- Needed: 60 a year, for a driverless cart that follows magnetic tape.
- Holds the tape sensor under the cart's nose, and backs the screws of a trim strip.
- Datum: floor, cart centre line, and the rear face of the front skirt.
- Skirt: 3 mm steel, from 50 to 120 mm above the floor, with a 2 mm strip in front. M5 screws, 10 long, come through both from the front: at ±225, 68 and 108 up; and at 0 and ±188, 68 up.
- Sensor: 620 x 40 x 30 mm, 0.9 kg, with M5 threads in its top at ±150, 25 mm behind the skirt. Its underside must be 20 mm above the floor.
- Room: a scanner's underside is at 126 mm; castor wheels sweep to 125 mm behind the skirt.
- Floor dust and damp cleaning.

The sensor is 30 mm high and must hang 20 above the floor, so its top lies at 50, level with the skirt's lower edge. An angle does it: an upright behind the skirt and a 45 mm foot at that height, with the sensor screwed up against the foot.

The screws from the front have 5 mm left after strip and skirt. The bracket is therefore 5 mm S235 with seven M5 threads, and serves as one long nut plate; nobody has to reach behind the skirt with loose nuts. The two sensor holes are 5.5 mm clearance.

It is 480 mm wide, enough to take the outer screws at ±225. The upright ends 118 mm above the floor, 8 below the scanner. It is cut by laser, bent once and zinc plated against the wet floor. The long cut edges are broken 0.3 mm.

The part in CadQuery (millimetres):

```python
"""Guide bracket. Carries the guide sensor, and is the nut plate of the front strip."""

import cadquery as cq

SKIRT_LOW = 50
SKIRT_TOP = 120
STRIP_W = 480
STRIP_SCREWS = [(x, z) for x in (-225, 225) for z in (68, 108)]
GUIDE_SCREWS = [(x, 68) for x in (-188, 0, 188)]
GUIDE_PITCH = 300
GUIDE_BACK = 25
GUIDE_BRACKET_T = 5
CLEAR = {3: 3.4, 4: 4.5, 5: 5.5, 6: 6.6, 8: 9, 10: 11}
SIDES = (-1, 1)
EDGE_BREAK = 0.3  # on sheets that a hand can reach and the tumbler can't take: dressed by hand before coating

t = GUIDE_BRACKET_T
top = SKIRT_TOP - 2
bend = 2 * t  # outside radius; the inside radius is t

# The bent sheet
sheet = (
    cq.Workplane("YZ")
    .moveTo(0, top)
    .lineTo(0, SKIRT_LOW + bend)
    .tangentArcPoint((bend, SKIRT_LOW), relative=False)
    .lineTo(45, SKIRT_LOW)
    .lineTo(45, SKIRT_LOW + t)
    .lineTo(bend, SKIRT_LOW + t)
    .tangentArcPoint((t, SKIRT_LOW + bend), relative=False)
    .lineTo(t, top)
    .close()
    .extrude(STRIP_W / 2, both=True)
)

# Break the long edges around the sheet, not the short ones across its thickness
sheet = (
    sheet.faces("<X or >X or >Y or >Z")
    .edges()
    .filter(lambda e: e.Length() > 10)
    .chamfer(EDGE_BREAK)
)

screw_holes = (
    cq.Workplane("XZ")
    .pushPoints(STRIP_SCREWS + GUIDE_SCREWS)
    .circle(5 / 2)
    .extrude(-t)
)
guide_holes = (
    cq.Workplane("XY", origin=(0, 0, SKIRT_LOW))
    .pushPoints([(s * GUIDE_PITCH / 2, GUIDE_BACK) for s in SIDES])
    .circle(CLEAR[5] / 2)
    .extrude(t)
)

result = sheet.cut(screw_holes).cut(guide_holes)
```
